Twelve arc magnets turn round the stator of a miniature motor at about 40,000 rpm under its propeller and up to 84,000 rpm without one (5,000 rpm per volt at 16.8 V), and this part carries them and closes their magnetic field. Measured from the motor's mounting face, the magnets span 3.2 to 9 mm; each covers 24 degrees, is 12.96 mm across its outer arc and 11.4 mm across its inner one, and weighs 0.09 g. The ring is glued to an aluminium bell with a 12.98 mm spigot from 9 to 9.6 mm and a 14.2 mm rim above it, the fixed feet below end at 2 mm, and 20,000 a year are needed, with magnets evenly spaced without a jig.

To close the field the ring has to be magnetic, so it is mild steel, turned from tube and coated against rust. It is 14.2 mm outside, flush with the bell's rim, and runs from 2.7 to 9.6 mm, which clears the feet by 0.7 mm.

Twelve broached grooves space the magnets. Each is 24.4 degrees wide and 13 mm across, with ribs standing 0.25 mm high between them. A magnet slides up its groove until it meets the bell's spigot, so neither angle nor height needs a jig. At the top the ribs are bored away to 13 mm over 0.7 mm, to let the spigot in.

The wall behind the magnets is 0.6 mm. At 84,000 rpm each magnet pushes outwards with 0.00009 × 8,796² × 0.0061 = 42 N. Twelve of them put about 20 MPa of hoop stress in the wall, and the ring's own mass adds about 30 MPa. Mild steel yields at 235 MPa, so strength doesn't call for a thicker one.

The field loads the wall harder. With about 1.1 T at a magnet's face, half its flux, 1.1 × 1.3 × 5.8 = 8.3 µWb, turns through 0.6 × 6.9 = 4.1 mm² of steel. That is 2 T, where mild steel saturates, so some of the field leaks out. A 0.8 mm wall would bring it down to 1.5 T, but the ring and the bell's rim would then grow to 14.6 mm. Driving 2 T through mild steel takes about 30 A per mm, so at most 30 × 3.6 = 108 A from the middle of one magnet to the next. Those two magnets, 0.78 mm thick and of grade N52, supply about 2 × 0.78 × 1,080 = 1,700 A. The thin wall thus costs at most about 6% of the field, and it stays at 0.6 mm.

The part in FreeCAD (millimetres):

```python
"""Motor ring. It closes the field. Each magnet slides up a groove of its own until it meets the bell's spigot.

z = 0 is the ring's lower edge, 2.7 mm above the motor's mounting face.
"""

import math

import FreeCAD as App
import Part
from FreeCAD import Vector

BELL_D = 14.2
RING_BORE = 13
RING_Z = 2.7
RING_TOP = 9.6
BELL_Z = 9
STATOR_D = 11
POLES = 12
RIB_BORE = 12.5
POCKET_ARC = 24.4
LAND_H = 0.1


def sector(inner, outer, angle):
    c = math.cos(math.radians(angle / 2))
    s = math.sin(math.radians(angle / 2))
    a = Vector(inner * c, -inner * s, 0)
    b = Vector(inner * c, inner * s, 0)
    d = Vector(outer * c, outer * s, 0)
    e = Vector(outer * c, -outer * s, 0)
    edges = [
        Part.Arc(a, Vector(inner, 0, 0), b).toShape(),
        Part.LineSegment(b, d).toShape(),
        Part.Arc(d, Vector(outer, 0, 0), e).toShape(),
        Part.LineSegment(e, a).toShape(),
    ]
    return Part.Face(Part.Wire(edges))


height = RING_TOP - RING_Z
land = RING_TOP - BELL_Z + LAND_H
ring = Part.makeCylinder(BELL_D / 2, height)
ring = ring.cut(Part.makeCylinder(RIB_BORE / 2, height))
ring = ring.cut(Part.makeCylinder(RING_BORE / 2, land, Vector(0, 0, height - land)))

pocket = sector(STATOR_D / 2, RING_BORE / 2, POCKET_ARC).extrude(Vector(0, 0, height))
pockets = [
    pocket.rotated(Vector(0, 0, 0), Vector(0, 0, 1), i * 360 / POLES)
    for i in range(POLES)
]

result = ring.cut(pockets).removeSplitter()
Part.show(result)
```
